Half of a robot's forearm shell. The same piece goes on both arms; two a year.

Datum: the elbow axis, x forward, y left, z up, arm hanging, in mm. The elbow servo is held by two M3 screw columns at x ±5, z −34. They run across the arm and are 51 long between the side walls, from y −25.5 to 25.5.

The other half brings the left wall, 1 thick with its inner face at y 25.5, and the rear wall, outer face at x −38. The left wall has 3.1 holes at x 15.5, z −48 and −108. The servo goes in before the shell is closed.

A prop is screwed on with two M3 screws at x −17, z −94 and −103. If the arm jams, the tip at z −134 takes 4 N. Keep it light, as the arm moves fast.

The shell closes around a servo that is already screwed in, so this half brings the right wall, the front and a flap to join on. Light and stiff points to 1 mm 5052 aluminium, which bends without cracking at a 1.5 mm inside radius. It is laser-cut and bent twice.

The right wall is 62 mm deep, the front stands at x 24, and the shell runs from z −30 to the tip. The flap goes back 14 mm, just inside the left wall. Two 3 mm rivets hold it; they have to be drilled out if the servo is ever changed.

The thickness is enough for the jam load. 4 N at 100 mm from screws 10 mm apart puts 40 N on each. If one wall took it all, it would bear 40 / (3 × 1) = 13 MPa, which is little for this sheet. Holes for the servo and prop screws are 3.4 mm.

The part in build123d (millimetres):

```python
"""Forearm front."""

from functools import cache
from itertools import pairwise
from build123d import *

SHELL_T, SHELL_R = 1, 1.5
CLEAR = {2: 2.4, 3: 3.4, 4: 4.5}
EAR_HOLES = [(x, y) for x in (-34, 14) for y in (-5, 5)]  # 48 x 10
FOREARM_X, FOREARM_W, FOREARM_Z = (-38, 24), 53, (-134, -30)
FOREARM_HOLES = [(-17, -94), (-17, -103)]
FOREARM_LAP = 14
FOREARM_RIVETS = [(15.5, -48), (15.5, -108)]
RIVET_D = 3
FAR_EAR = [hole for hole in EAR_HOLES if hole[0] < 0]


def bent_section(outside, t, r):
    """Section of a sheet that turns left at each corner of its outside line."""
    points = [Vector(p) for p in outside]
    lefts = [Vector(a.Y - b.Y, b.X - a.X).normalized() for a, b in pairwise(points)]
    inside = [p + (m + n) * (t / (1 + m.dot(n))) for p, m, n in zip(points, [lefts[0], *lefts], [*lefts, lefts[-1]])]
    with BuildSketch() as section:
        Polygon(*points, *reversed(inside), align=None)
        for line, radius in ((points, r + t), (inside, r)):
            fillet([section.vertices().sort_by_distance(corner)[0] for corner in line[1:-1]], radius)
    return section.sketch


def circles(places, d):
    with BuildSketch() as sketch:
        with Locations(*places):
            Circle(d / 2)
    return sketch.sketch


def forearm_half(outside):
    """Origin on the elbow axis."""
    with BuildPart() as half:
        with BuildSketch(Plane.XY.offset(FOREARM_Z[0])):
            add(bent_section(outside, SHELL_T, SHELL_R))
        extrude(amount=FOREARM_Z[1] - FOREARM_Z[0])
        with BuildSketch(Plane.XZ):
            add(circles([(y, x) for x, y in FAR_EAR] + FOREARM_HOLES, CLEAR[3]))
        extrude(amount=FOREARM_W / 2, both=True, mode=Mode.SUBTRACT)
        with BuildSketch(Plane.XZ):
            add(circles(FOREARM_RIVETS, RIVET_D + 0.1))
        extrude(amount=-FOREARM_W / 2, mode=Mode.SUBTRACT)
    return half.part


@cache
def make_forearm_front():
    """Right wall, front, and the lap for the rivets."""
    (rear, front), half = FOREARM_X, FOREARM_W / 2
    return forearm_half([(rear, -half), (front, -half), (front, half - SHELL_T), (front - FOREARM_LAP, half - SHELL_T)])


result = make_forearm_front()
```
